The tailplane of a small aircraft is a skin of 1 mm aluminium, wrapped round the leading edge, 24 mm thick outside and flat behind a tapered nose. It needs four equal inner supports, which keep top and bottom apart and pass air load into them, about 150 N each in a hard turn. Distances are aft from the leading edge: the skin becomes fully flat about 38 mm back, and the flanges of the rear spar begin at 190 mm. The nose's inside radius is only 4 mm. Each support slides in from the open rear before the spar is fitted, and is then fastened through the skins from outside. That makes 4,800 a year.

With 4,800 a year, a punch and die pay for themselves. The rib is a shallow pan of 1 mm 6061-T4: a web with a 20 mm flange along top and bottom, pressed from a laser-cut blank, then trimmed and pierced.

Its height is 21.9 mm, which is the 22 mm between the skins less a film of sealant on each side.

It doesn't follow the skin into the nose. A flange round so tight a corner would wrinkle or split, and the creased skin is stiff there anyway. The rib therefore starts about 18 mm behind the leading edge. It ends at 181 mm, some 9 mm ahead of the spar's flanges. Both ends are open, so the flanges have no corners to draw.

Three rivets go into each flange, 55 mm apart, along its middle. That leaves at least 6 mm of flat on either side, enough to find the flange when it is riveted blind. The same rib fits all four places.

The part in FreeCAD (millimetres):

```python
"""Tailplane rib. x: span, from the rivets' plane; y: aft, with the tailplane's leading edge at y = 3326; z: up from the middle of its thickness."""

import math
import FreeCAD as App
import Part
from FreeCAD import Vector

SIDES = (1, -1)
SKIN = 1
SEALANT = 0.05  # between riveted sheets
LAYER = SKIN + SEALANT
PAN_RADIUS = 4  # outside radius of a pressed flange
RIVET_HOLE = 3.3
HALF_SPAN = 1740
RIB_FLANGE = 20
RIB_OPEN = 7
TAIL_RIB_CUT = 28
TAILPLANE_Y = 3322
TAILPLANE_T = 24
TAIL_HINGE_Y = 3537
FIN_Z = (0, 457)
Z = Vector(0, 0, 1)


def drill(piece, places, d=RIVET_HOLE, depth=4.6, above=1.5):
    """Holes in a piece."""
    return piece.cut([Part.makeCylinder(d / 2, depth + above, point + normal * above, -normal) for point, normal in places])


def block(x, y, z):
    """A box between limits."""
    return Part.makeBox(x[1] - x[0], y[1] - y[0], z[1] - z[0], Vector(x[0], y[0], z[0]))


def outline(x, corners, radii):
    """A polygon with rounded corners."""
    points, edges, ends = [Vector(x, *c) for c in corners], [], []
    for k, (p, r) in enumerate(zip(points, radii)):
        a, b = (points[k - 1] - p).normalize(), (points[(k + 1) % len(points)] - p).normalize()
        half = a.getAngle(b) / 2
        ends.append((p + a * (r / math.tan(half)), p + (a + b).normalize() * (r / math.sin(half) - r), p + b * (r / math.tan(half))))
    for k in range(len(ends)):
        edges += [Part.LineSegment(ends[k - 1][2], ends[k][0]).toShape(), Part.Arc(*ends[k]).toShape()]
    return Part.Face(Part.Wire(edges))


def inset_corners(corners, by):
    """A convex polygon with each side moved inward."""
    points = [Vector(*c, 0) for c in corners]
    middle, moved = sum(points, Vector()) * (1 / len(points)), []
    for k, p in enumerate(points):
        sides = [(q - p).cross(Z).normalize() for q in (points[k - 1], points[(k + 1) % len(points)])]
        a, b = [n if n.dot(middle - p) > 0 else -n for n in sides]
        corner = p + (a + b) * (by / (1 + a.dot(b)))
        moved.append((corner.x, corner.y))
    return moved


def pan(x, corners, radii, depth, inset=0):
    """The outside of a pressed rib, or with inset its inside: web at x, flange along +x."""
    x += inset
    form = outline(x, inset_corners(corners, inset), [r - inset for r in radii]).extrude(Vector(depth, 0, 0))
    web_edges = [e for e in form.Edges if abs(e.CenterOfMass.x - x) < 0.001]
    return form.makeFillet(PAN_RADIUS - inset, web_edges)


def rib_shell(form, cut_back):
    """A rib's web and flange. Cut back at nose and tail, it has no tight corners to draw."""
    shell = pan(*form).cut(pan(*form, SKIN))
    ys = [corner[0] for corner in form[1]]
    return shell.common(block((-HALF_SPAN, HALF_SPAN), (min(ys) + cut_back, max(ys) - RIB_OPEN), (-100, FIN_Z[1])))


def tailplane_rivets(x):
    return [(Vector(x, y, s * TAILPLANE_T / 2), Z * s) for y in (3385, 3440, 3495) for s in SIDES]


TAILPLANE_NOSE = (-11, 34, 4, 60)  # apex (1 mm is added to it below) and shoulder aft of TAILPLANE_Y, which lies 4 mm ahead of the leading edge, and their inside radii


def tailplane_corners(y1):
    apex, shoulder, _, _ = TAILPLANE_NOSE
    half = TAILPLANE_T / 2
    return [(y1, half), (TAILPLANE_Y + shoulder, half), (TAILPLANE_Y + apex + 1, 0), (TAILPLANE_Y + shoulder, -half), (y1, -half)]


def tailplane_rib_form(depth=RIB_FLANGE):
    corners = inset_corners(tailplane_corners(TAIL_HINGE_Y - 22), LAYER)
    return -depth + RIB_FLANGE / 2, corners, [5, TAILPLANE_NOSE[3], 4.5, TAILPLANE_NOSE[3], 5], depth


# about its rivets' plane
rib = rib_shell(tailplane_rib_form(), TAIL_RIB_CUT)
rib = drill(rib, tailplane_rivets(0))

result = rib
Part.show(result)
```
